A wall-hung outdoor cabinet of up to 75 kg is lifted to its anchors by four M8 eye bolts, fitted while its roof is off. The top is only 1.5 mm sheet, so a reinforcement under each side must lead the load into the side wall.

- Seen from the cabinet's middle, the side walls' inner faces are at x = ±348.5 mm. Walls and top are stainless 304.
- The eye bolts pass through the top at x = ±310, at 130 and 260 mm from the front.
- After lifting, M6 roof studs use the same holes. They reach 12.5 mm below the underside of the top, and each takes a nut 6 mm high with a 14.2 mm flange.
- Load on each side: 75 × 9.81 / 2 = 368 N upward.
- The air openings in the top reach out to x = ±200.
- No upkeep, -25 to 45 °C.
- Two per cabinet, 400 a year.

The eye bolts pull 38.5 mm inboard of the wall, so this part is a short cantilever. An angle suits it: one leg lies under the top, and the other is welded flat to the side wall, which carries the load in its own plane.

It is laser-cut from 3 mm stainless 304, like the shell it is welded to, and bent once. The bolts' lever to the upright leg is 35.5 mm. Over a length of 160 mm the stress is 368 × 35.5 / (160 × 3² / 6) = 54 MPa. In 1.5 mm sheet it would be four times that, about 218 MPa, roughly where 304 yields.

The level leg is 52 mm wide, which leaves 13.5 mm beyond the holes' centres. The upright leg is 24 mm deep. Holes of 9 mm pass the M8 eye bolts, and the flange of the roof's nuts still covers them. With the level leg and the nut in place, the studs stand 3.5 mm proud.

The two holes are symmetrical about the middle, so the same angle turned round fits the other side.

The part in build123d (millimetres):

```python
"""Lifting angle. With the roof off, eye bolts and nuts take the place of its studs and lift the cabinet by its side walls.

Drawn for the side at x = +310. Sizes count from midway between the holes, on the face that lies under the top:
310 from the cabinet's middle and 195 from its front. x runs outward to the side wall, y to the back, z up.
"""

from build123d import *

SKIN = 1.5
BODY_W = 700
WALL_X = BODY_W / 2 - SKIN
LIFT_T, LIFT_W, LIFT_LEG, LIFT_L, LIFT_HOLE = 3, 52, 24, 160, 9  # for M8 eye bolts
ROOF_STUD_X = 310
ROOF_STUD_PITCH = 130


def folded(plane, t, *corners):
    """Section of a folded sheet that lies to the left of the line through the corners; inside bend radius t."""
    near = [Vector(c) for c in corners]
    ways = [(b - a).normalized() for a, b in zip(near, near[1:])]
    lefts = [Vector(-w.Y, w.X) for w in ways]
    far = [p + (a + b) * (t / (1 + a.dot(b))) for p, a, b in zip(near, lefts[:1] + lefts, lefts + lefts[-1:])]
    with BuildSketch(plane) as section:
        Polygon(*near, *far[::-1], align=None)
        for k in range(1, len(near) - 1):
            outer, inner = (near[k], far[k]) if ways[k - 1].cross(ways[k]).Z > 0 else (far[k], near[k])
            fillet(section.vertices().sort_by_distance(outer)[0], 2 * t)
            fillet(section.vertices().sort_by_distance(inner)[0], t)
    return section.sketch


wall = WALL_X - ROOF_STUD_X
with BuildPart() as angle:
    extrude(folded(Plane.XZ, LIFT_T, (wall, -LIFT_LEG), (wall, 0), (wall - LIFT_W, 0)), LIFT_L / 2, both=True)
    fillet(angle.edges().filter_by(Axis.Z).group_by(Axis.X)[0], 6)
    with GridLocations(0, ROOF_STUD_PITCH, 1, 2):
        Hole(LIFT_HOLE / 2)

result = angle.part
```
